When the slide of our linear module reaches its outer end, a 10 mm stud on it must hit something fixed. That is this part.

The stud runs inside the housing, parallel to a 14 mm aluminium side wall, with its axis 23.5 mm in from the wall's outer face. Its flat end is 8.4 mm across. The slide is already in place when this part is fitted, so it can only come from outside. Nothing may stand proud of the outer face, and a switch slot runs 8.8 mm below the stud's height.

The stud presses with up to 163 N in normal work, motor force and weight together. If braking fails, 8 kg arrives at 0.8 m/s, about 2.6 J. The struck face sets the end position, so it mustn't wear or shift. Dry indoor air; 400 a year.

A nose through the wall, with a plate outside, is the shape that can go in last. Both are milled from one piece of 42CrMo4, so no joint lies in the path of the blow.

The nose is 11.95 mm in diameter and reaches 28 mm in from the outer face, 4.5 mm past the stud's axis. A flat, 5 mm from the nose's own axis, 12 mm long and 6.5 mm wide, gives the stud a face to meet instead of a line. The flat is induction hardened against wear.

The stud pushes 9.5 mm inside the wall. Each kilonewton then bends the nose with 1,000 x 9.5 / 167 = 57 MPa at the wall.

The plate is 38 x 15 x 4 mm and lies in a pocket, flush. It reaches 7.5 mm below the axis and so misses the slot. Two countersunk M5, 23 mm apart, hold it and keep the flat square to the stroke.

CAD program (build123d, mm):

```python
"""Stop dog. Goes through the far wall once the slide is in; its plate lies on z = 0 and its nose hangs below."""

from dataclasses import dataclass
from math import radians, tan
from build123d import *

DRILL_POINT = 140


@dataclass(frozen=True)
class HoleSize:
    """d to depth, tapped if it has a pitch; seat is a counterbore (diameter, depth), lead the chamfer at its mouth."""

    d: float
    depth: float
    pitch: float = 0
    through: bool = False
    seat: tuple = ()
    lead: float = 0.3
    reamed: bool = False
    centring: bool = False  # the seat is H7, for a centring sleeve

    @property
    def core(self):
        return round(self.d - self.pitch + 0.001, 1) if self.pitch else self.d

    @property
    def drilled(self):
        return self.depth if self.through else self.depth + 3 * self.pitch


TOP = (0, 0, 0)
SIDES = (-1, 1)
HANGING = (Align.CENTER, Align.CENTER, Align.MAX)
WIDTH = 97
SIDE_Y = WIDTH / 2
EDGE = 0.4
DOG_L, DOG_W, DOG_T, DOG_R, DOG_SCREW_SPAN = 38, 15, 4, 3, 23
DOG_NOSE_D, DOG_PLAY, DOG_NOSE_Y, DOG_FLAT, DOG_FLAT_L = 12, 0.05, 20.5, 5, 12
DOG_Y = SIDE_Y - DOG_T
DOG_BORE = HoleSize(5.5, DOG_T, through=True, lead=2.85)


def on(side, points):
    return [Location(point, side) for point in points]


class Drilled(BasePartObject):
    """A hole of the given size, into -z of each location."""

    def __init__(self, size):
        mouth = (size.seat[0] if size.seat else size.d) / 2
        outline = [(0, 0), (mouth + size.lead, 0)] + [(mouth, -size.lead)] * bool(size.lead)
        if size.seat:
            outline += [(mouth, -size.seat[1]), (size.d / 2, -size.seat[1])]
        if size.d:
            outline += [(size.d / 2, -size.depth)]
            if size.drilled > size.depth:
                outline += [(size.core / 2, -size.depth), (size.core / 2, -size.drilled)]
            outline += [(0, -size.drilled - (0 if size.through else size.core / 2 / tan(radians(DRILL_POINT / 2))))]
        super().__init__(Solid.revolve(Face(Wire.make_polygon([(r, 0, z) for r, z in outline])), 360, Axis.Z), mode=Mode.SUBTRACT)


def drill(size, side, points):
    with Locations(*on(side, points)):
        Drilled(size)


nose_l = DOG_Y - DOG_NOSE_Y
with BuildPart() as dog:
    with BuildSketch():
        RectangleRounded(DOG_L, DOG_W, DOG_R)
    extrude(amount=DOG_T)
    Cylinder((DOG_NOSE_D - DOG_PLAY) / 2, nose_l, align=HANGING)
    chamfer(dog.edges().sort_by(Axis.Z)[0], EDGE)
    with Locations((DOG_FLAT, 0, -nose_l)):
        Box(DOG_NOSE_D, DOG_NOSE_D, DOG_FLAT_L, align=(Align.MIN, Align.CENTER, Align.MIN), mode=Mode.SUBTRACT)
    drill(DOG_BORE, TOP, [(s * DOG_SCREW_SPAN / 2, 0, DOG_T) for s in SIDES])

result = dog.part
```
